- Where it sits: between the round end face of a robot arm's shoulder hub and its flat cover, in a paint booth.
- Hub face: 244 mm outside, 212 mm inside, milled. The opening gives access to large bolts and must stay fully clear.
- Ten M5 screws on a 229 mm circle, the first at 18° from the horizontal.
- It must keep air at 2 kPa (4 at most) inside the arm, and overspray and solvent out.
- The arm swings, so the joint points every way.
- The cover sits 1.2 mm off the hub.
- 200 robots a year, one in each.

The ring is cut 16 mm wide, the full width of the hub's face. Rubber keeps its volume, so once pressed to 1.2 mm it bulges about 2 mm past each edge (16 x 1.5 / 1.2 = 20 mm). The inner bulge draws back when the cover comes off, and leaves the way to the bolts clear; the outer one is a small lip that catches some paint and has to be wiped with the joint. The screw circle lies slightly outside the middle. Beside each 5.5 mm hole there is still 4.75 mm of rubber outside and 5.75 mm inside, so both air and solvent meet an unbroken band.

FKM is chosen for hydrocarbon solvents; ketones and esters in thinner swell it too, but reach only its edge. The sheet is 1.5 mm thick and is pressed to 1.2, a squeeze of a fifth, which takes up unevenness over the 71 mm from screw to screw. The air's push on the cover, 4 kPa over 212 mm, is only 141 N and does not open the joint.

A cord in a groove would save rubber but would need a groove milled in the hub. A flat ring cut from sheet asks only for the face that is milled anyway.

The part in CadQuery (millimetres):

```python
"""Shoulder gasket."""

import cadquery as cq

GASKET_SHEET = 1.5
CLEAR = {3: 3.4, 4: 4.5, 5: 5.5, 6: 6.6, 8: 9, 10: 11, 12: 13.5, 16: 17.5, 20: 24}

outline = 244
rim = 16
screw_circle = 229
screws = 10
d = 5

result = (
    cq.Workplane("XY")
    .circle(outline / 2)
    .circle(outline / 2 - rim)
    .polarArray(screw_circle / 2, 180 / screws, 360, screws)
    .circle(CLEAR[d] / 2)
    .extrude(GASKET_SHEET)
)
```
